Each trolley of a monorail carrier turns about a vertical pin as it enters a curve. A thrust bearing takes the weight; the part wanted here guides the pin sideways.

- Pin: hardened and ground steel, 34.95 mm in diameter.
- Housing: steel, bore 42 mm and 106 mm long. Two guides sit in it, one near each end, with room for grease between them.
- Movement: up to 45° each way, slowly, many times an hour.
- Side load: about 4 kN when the drive pulls hardest, and 10 kN for an instant at an end stop.
- Grease comes from a nipple, at long intervals.
- 480 pieces a year.

Slow swinging under side load, with rare greasing, suits a plain bearing. A ball bearing would rock on the same few spots. Phosphor bronze runs well on a hardened pin and bears the odd shock.

At 30 mm long, less its chamfers, the bush offers 35 x 29 mm to the pin. The 10 kN of an end stop then press with 10 MPa and the drive's 4 kN with 4 MPa, both light for bronze. Two bushes leave 45 mm between them for grease.

The outside is 42.06, so it presses into the 42 mm bore and needs no other fixing. Pressing squeezes the wall, so the bore is turned to 35.05 and closes to about 35.00, which leaves 0.05 mm of running play. Chamfers of 0.5 lead both press and pin. It is turned complete from bar.

CAD program (CadQuery, mm):

```python
"""Swivel bush."""

import cadquery as cq

EDGE = 0.5
PRESS = 0.03
PIN_D = 35
BUSH_D = 42
BUSH_L = 30

bush = (
    cq.Workplane("XY")
    .circle((BUSH_D + 2 * PRESS) / 2)
    .circle((PIN_D + 0.05) / 2)  # the bore closes to size as it is pressed in
    .extrude(BUSH_L)
    .edges("%CIRCLE")
    .chamfer(EDGE)
)

result = bush
```
